Please design the sliding bolt of a hand-worked stow lock, which stops a heavy test table from turning while people load it. Twelve a year.

Measure everything back from the lock body's nose. The body has an 18 mm bore, 122 mm long. Drawn back, the bolt must not stand out of the nose; pushed in, it stands out 22 mm. An M6 ball lever, 60 mm behind the nose when the bolt is back, works it along a slanted slot.

The bolt enters a steel eye or an aluminium slot, 18.5 mm wide, that begins 12 or 6 mm beyond the nose. There it takes 2.4 kN sideways, about 16 mm out.

Two inductive sensors of 2 mm range look into the bore from 1 mm outside it, at 115 and 73 mm. The first may see the bolt only near its back position, the second only once it is 19 mm in. The bolt must stay where it is left, even pointing down.

Stainless 303 turns freely and will not rust in the bore. The bolt is 122 mm long and ground to 17.94 mm, which slides with 0.06 mm of clearance.

Flush with both ends of the body when drawn back, its tail covers the rear sensor and leaves it as the bolt goes in. For the second sensor I turn a neck, 12 mm in diameter and 24 mm long. It puts the steel 4 mm from the sensor's face, out of range, until the bolt has moved 19 mm. The neck is also the weakest section: with the bolt in and its tail taking the reaction, it sees 2,400 × 16 / 100 × 54 / 170 = 122 MPa, which 303 bears.

A groove 14.6 mm in diameter takes a 14 × 2 O-ring. The bore squeezes it by 0.3 mm, and that friction holds the bolt in place. The tip has a 2.5 mm chamfer to find its hole. The lever's M6 thread goes right through.

CAD program (build123d, mm):

```python
"""Lock bolt, drawn back. z runs toward its tip, and the lock body's nose lies at z = 18."""

import math
from typing import NamedTuple
from build123d import *

LOCK_L = 104
LOCK_NOSE = 18
LOCK_BORE = 18
LOCK_HANDLE_Z = -42
THREAD_PITCH = {3: 0.5, 4: 0.7, 5: 0.8, 6: 1.0, 8: 1.25, 10: 1.5, 12: 1.75, 16: 2.0, 20: 2.5}
TAP_DRILL = {3: 2.5, 4: 3.3, 5: 4.2, 6: 5.0, 8: 6.8, 10: 8.5, 12: 10.2, 16: 14.0, 20: 17.5}
POINT = 0.18                        # length of a 140 degree drill's point, in diameters
EDGE_BREAK = 0.4
FRONT = (0, -1, 0)
CUT = Mode.SUBTRACT


def corners(points):
    """An outline as (start, middle, end) of each corner. A point's third number rounds it, or chamfers it if negative."""
    out = []
    for k, (x, y, *size) in enumerate(points):
        p = Vector(x, y)
        if not size or not size[0]:
            out.append((p, None, p))
            continue
        a, b = ((Vector(*points[i][:2]) - p).normalized() for i in (k - 1, (k + 1) % len(points)))
        half = math.acos(a.dot(b)) / 2
        back = size[0] / math.tan(half) if size[0] > 0 else -size[0]
        middle = p + (a + b).normalized() * size[0] * (1 / math.sin(half) - 1) if size[0] > 0 else None
        out.append((p + a * back, middle, p + b * back))
    return out


def section(points, plane=Plane.XZ):
    """The face inside an outline."""
    edges, bends = [], corners(points)
    for (start, middle, end), (following, _, _) in zip(bends, bends[1:] + bends[:1]):
        if middle is not None:
            edges.append(Edge.make_three_point_arc(start, middle, end))
        edges += [Edge.make_line(a, b) for a, b in ((end if middle is not None else start, end), (end, following)) if (a - b).length > 1e-6]
    return plane * Face(Wire(edges))


def spin(profile, mode=Mode.ADD, arc=360):
    """Revolves (radius, z) points about z."""
    revolve(section(profile), Axis.Z, arc, mode=mode)


def ring(inner, outer, z0, z1, mode=Mode.ADD, edge=0):
    spin([(inner, z0, -edge * (inner > 0)), (outer, z0, -edge), (outer, z1, -edge), (inner, z1, -edge * (inner > 0))], mode)


class Holes(NamedTuple):
    """Like holes: where they start, which way they go, and how deep. Threads are drawn at the major diameter."""
    points: list
    along: tuple
    d: float
    depth: float
    pitch: float = 0
    blind: bool = False
    reamed: bool = False
    sunk: bool = False      # the mouth lies open to the hand, and is broken

    @property
    def drill(self):
        return TAP_DRILL[self.d] if self.pitch and self.pitch == THREAD_PITCH.get(self.d) else self.d - self.pitch

    @property
    def drilled(self):
        """Depth at the drill's full diameter."""
        return self.depth + 2 * self.pitch * self.blind


def tapped(points, along, size, depth, blind=True):
    return Holes(points, along, size, depth, THREAD_PITCH[size], blind)


def drill(*tables):
    for holes in tables:
        mouth = [(holes.d / 2 + EDGE_BREAK, 0), (holes.d / 2, EDGE_BREAK)] if holes.sunk else [(holes.d / 2, 0)]
        profile = [(0, 0), *mouth, (holes.d / 2, holes.depth)]
        if holes.blind and holes.pitch:
            profile += [(holes.drill / 2, holes.depth), (holes.drill / 2, holes.drilled)]
        profile.append((0, holes.drilled + POINT * holes.drill * holes.blind))
        cutter = Solid.revolve(section(profile), 360, Axis.Z)
        with Locations(*[Plane(p, z_dir=holes.along) for p in holes.points]):
            add(cutter, mode=CUT)


LOCK_RING_Z = -85
LOCK_BOLT_R, LOCK_GROOVE_R = LOCK_BORE / 2 - 0.03, 7.3
LOCK_GROOVES = [(LOCK_GROOVE_R, LOCK_RING_Z, 2.65), (6, -62, 24)]   # radius, middle, width: for the friction ring, and a neck over the second sensor
LOCK_BOLT = [(0, -LOCK_L), (LOCK_BOLT_R, -LOCK_L, -1), (LOCK_BOLT_R, LOCK_NOSE, -2.5), (0, LOCK_NOSE)]
LOCK_BOLT_HOLES = {"handle": tapped([(0, LOCK_BORE / 2, LOCK_HANDLE_Z)], FRONT, 6, LOCK_BORE, False)}

with BuildPart() as bolt:
    spin(LOCK_BOLT)
    for radius, z, width in LOCK_GROOVES:
        ring(radius, LOCK_BORE, z - width / 2, z + width / 2, CUT)
    drill(LOCK_BOLT_HOLES["handle"])

result = bolt.part
```
